Exhaust from a plasma reactor leaves a throttle valve downward and must reach an outlet on the machine's right side. Please design the pipe between them.

Put the origin at the lower end of the flange neck under the throttle; x points right, y rearward, z up. The neck is 316L tube, 50.8 mm outside with a 1.6 mm wall, and points straight down. The pipe ends at x 321, y 170, z −142 mm, heading along +x, where a bellows with an equal tube end begins. That bellows takes up 2 mm of misfit each way, and its tie rods carry the vacuum's pull.

Inside there are up to 90 Pa of TEOS by-products, fine oxide dust and, during cleaning, fluorine compounds. Outside is room air. Both joints must be leak-tight and permanent. Twelve a year.

Dust settles at steps and sharp corners, and every extra weld is a possible leak. One bent tube avoids both. I match the necks, 50.8 x 1.6 mm in 316L, so that both ends are plain butt welds and the bore runs through without a step.

The route needs only two bends. The pipe turns from vertical to level, runs 36° off the x axis to gain the 170 mm in y, then swings back parallel to x. Both bends have a 125 mm radius, about 2.5 diameters. One tool makes them, over a mandrel that keeps the tube round.

Straight lengths of about 17 mm remain at the top, 121 mm between the bends and 49 mm at the end. The top one is short, because the drop of 142 mm must hold the whole first bend. Both ends are too short for the bender's clamp, so the tube is bent with about 100 mm to spare at each end, then cut square to length.

Air pressure cannot collapse a tube with this wall. Only small bending errors can go into the bellows: half a degree in the first bend moves the far end by almost 3 mm, and the bellows takes up 2 mm. So each pipe is checked in a fixture and corrected until its ends lie within 1 mm, before it is welded. The rest of the bellows' 2 mm is left for the parts around it.

The model, in OpenSCAD:

```openscad
// Process pipe.

$fn = 192;
eps = 0.01;

LINE_X = -245;
LOCK_Y = 850;
LOCK_SIZE = 540;
GATE_THICK = 70;
REACTOR_SIZE = 520;
REACTOR_Y = LOCK_Y + LOCK_SIZE / 2 + GATE_THICK + REACTOR_SIZE / 2;
BED_Z = 825;
PROCESS_OUTLET = [1750, 560];

PIPE_D = 50.8;
KF_WEB = 3.9;
KF_NECK = 20;
PIPE_WALL = 1.6;
SIDE_STUB_L = 40;
WALL_OUT = REACTOR_SIZE / 2;
EXHAUST_PORT = [130, 75];  // height counts from the reactor's underside
VALVE_ARM = 70;  // angle valve: from the axis to each face
OUTLET_X = 620;
THROTTLE_L = 100;
BELLOWS_L = 150;

PIPE_START = [
    LINE_X + WALL_OUT + SIDE_STUB_L + KF_WEB + VALVE_ARM,
    REACTOR_Y + EXHAUST_PORT[0],
    BED_Z + EXHAUST_PORT[1] - VALVE_ARM - KF_WEB - THROTTLE_L - KF_WEB - KF_NECK
];
PIPE_ROUTE = [
    for (p = [
        PIPE_START,
        [PIPE_START[0], PIPE_START[1], PROCESS_OUTLET[1]],
        [360, PROCESS_OUTLET[0], PROCESS_OUTLET[1]],
        [OUTLET_X - KF_NECK - BELLOWS_L, PROCESS_OUTLET[0], PROCESS_OUTLET[1]]
    ]) p - PIPE_START
];
PIPE_BEND = 125;

// Bend of a rod about the z axis, from +x
module bend(d, angle) {
    rotate_extrude(angle = angle)
        translate([PIPE_BEND, 0])
            circle(d = d);
}

// Rod along the route, longer by over at both ends
module bent(d, over = 0) {
    low = PIPE_ROUTE[1][2];
    corner = PIPE_ROUTE[2];
    run = norm(corner - PIPE_ROUTE[1]);
    heading = atan2(corner[1], corner[0]);
    setback = PIPE_BEND * tan(heading / 2);  // from the second corner to the ends of its bend

    rotate([0, 0, heading]) {
        // down from the throttle
        translate([0, 0, low + PIPE_BEND - eps])
            cylinder(d = d, h = -low - PIPE_BEND + eps + over);
        translate([PIPE_BEND, 0, low + PIPE_BEND])
            rotate([90, 0, 0])
                rotate([0, 0, 180])
                    bend(d, 90);
        // slanting run
        translate([PIPE_BEND - eps, 0, low])
            rotate([0, 90, 0])
                cylinder(d = d, h = run - PIPE_BEND - setback + 2 * eps);
    }

    // along x to the bellows
    translate([corner[0] + setback, corner[1] - PIPE_BEND, low])
        rotate([0, 0, 90])
            bend(d, heading);
    translate([corner[0] + setback - eps, corner[1], low])
        rotate([0, 90, 0])
            cylinder(d = d, h = PIPE_ROUTE[3][0] - corner[0] - setback + eps + over);
}

module process_pipe() {
    difference() {
        bent(PIPE_D);
        bent(PIPE_D - 2 * PIPE_WALL, over = 1);
    }
}

process_pipe();
```
